When a cleaning robot backs into its station, two of these carry its 1 A charging current at 20 V. Each is fixed by a 2.9 mm screw on an upright seat, between two ribs 10.2 mm apart, and the supply lead ends under the same screw. Take the screw's axis on the seat as datum. The station's front wall has a window 12 mm wide, from 8 to 32 mm below the screw, with its outer face 7.3 mm before the seat. The robot's nickel-plated pad arrives 11.3 mm before the seat, 24 mm straight below the screw. It leans 3° from upright, its lower end toward the seat, and is turned 10° about the upright, which brings it to 10.5 mm before the seat at 5 mm to one side. The contact must survive several dockings a day for years and push back with about 1 N. The yearly need is 200,000.

Phosphor bronze conducts and stays springy, and nickel plating matches the pad. At 200,000 a year a progressive die cuts and bends the strip in one pass.

It is 0.3 mm thick and 10 wide, which leaves 0.1 mm to each rib, so the ribs keep it from turning on its single screw. A 9 mm foot holds the 3.2 mm hole. Then the strip leans out by 28° over 22 mm and passes through the window.

As a cantilever about 24 mm long its rate is 3 × 110,000 × 0.0225 / 24³ = 0.5 N/mm. These bends give its shape in use. The press has to overbend it by about 2 mm to give 1 N.

A 3 mm flat, set back by 31°, lies parallel to the leaning pad. Because the pad is also turned by 10°, the strip touches along one edge, which is enough for 1 A. The last 4.5 mm curl back toward the seat, so that the pad can't catch the end.

The model, in build123d:

```python
"""Charging spring, drawn lying down: the origin is the screw's axis on the seat, +y points down and -z out toward the robot."""

import math
from build123d import *

DRAFT = 0.6
CLEAR = 3.2
SIDE = Plane.YZ  # sketches in (y, z), levels in x


def polar(r, angle, about=(0, 0)):
    return about[0] + r * math.cos(math.radians(angle)), about[1] + r * math.sin(math.radians(angle))


def disc(d, at=(0, 0)):
    with BuildSketch() as sketch, Locations(tuple(at[:2])):
        Circle(d / 2)
    return sketch.face()


def discs(d, points):
    return [disc(d, p) for p in points]


def prisms(sketches, start, end, draft=DRAFT, on=Plane.XY):
    """Sketches extruded from one level to another, narrowing by the draft as they go."""
    base, way = on.offset(start), on.z_dir * math.copysign(1, end - start)
    solids = [Solid.extrude(base * s, way * abs(end - start)) for s in (sketches if isinstance(sketches, list) else [sketches])]
    if not draft:
        return solids
    return [s.draft([f for f in s.faces() if abs(f.normal_at().dot(way)) < 0.5], Plane(base.origin, z_dir=way), draft) for s in solids]


def pocket(*sizes, **more):
    cut(prisms(*sizes, **more))


def cut(solids):
    add(solids, mode=Mode.SUBTRACT)


def holes(d, points, start, end, on=Plane.XY):
    pocket(discs(d, points), start, end, 0, on)


def swung(point, pivot, angle):
    """A point after a turn about the pivot."""
    dx, dy = point[0] - pivot[0], point[1] - pivot[1]
    return polar(math.hypot(dx, dy), math.degrees(math.atan2(dy, dx)) + angle, pivot)


CONTACT_T, CONTACT_R, CONTACT_HOLE = 0.3, 0.8, 5
LEAF_W, LEAF_FLATS, LEAF_BENDS = 10, (9, 22, 3, 4.5), (-28, 31, 50)
width = LEAF_W
flats = LEAF_FLATS
bends = LEAF_BENDS

point, way = (-CONTACT_HOLE, CONTACT_T / 2), 0
with BuildPart() as strip:
    with BuildSketch(SIDE):
        with BuildLine():
            Line(*[polar(CONTACT_T / 2, s, point) for s in (90, -90)])
            for length, bend in zip(flats, (*bends, 0)):
                start, point = point, polar(length, way, point)
                for s in (90, -90):
                    Line(polar(CONTACT_T / 2, way + s, start), polar(CONTACT_T / 2, way + s, point))
                if bend:
                    centre = polar(CONTACT_R + CONTACT_T / 2, way + math.copysign(90, bend), point)
                    for s in (90, -90):
                        ThreePointArc(*[swung(polar(CONTACT_T / 2, way + s, point), centre, a) for a in (0, bend / 2, bend)])
                    point, way = swung(point, centre, bend), way + bend
            Line(*[polar(CONTACT_T / 2, way + s, point) for s in (90, -90)])
        make_face()
    extrude(amount=width / 2, both=True)
    holes(CLEAR, [(0, 0)], -1, 1)

result = strip.part
```
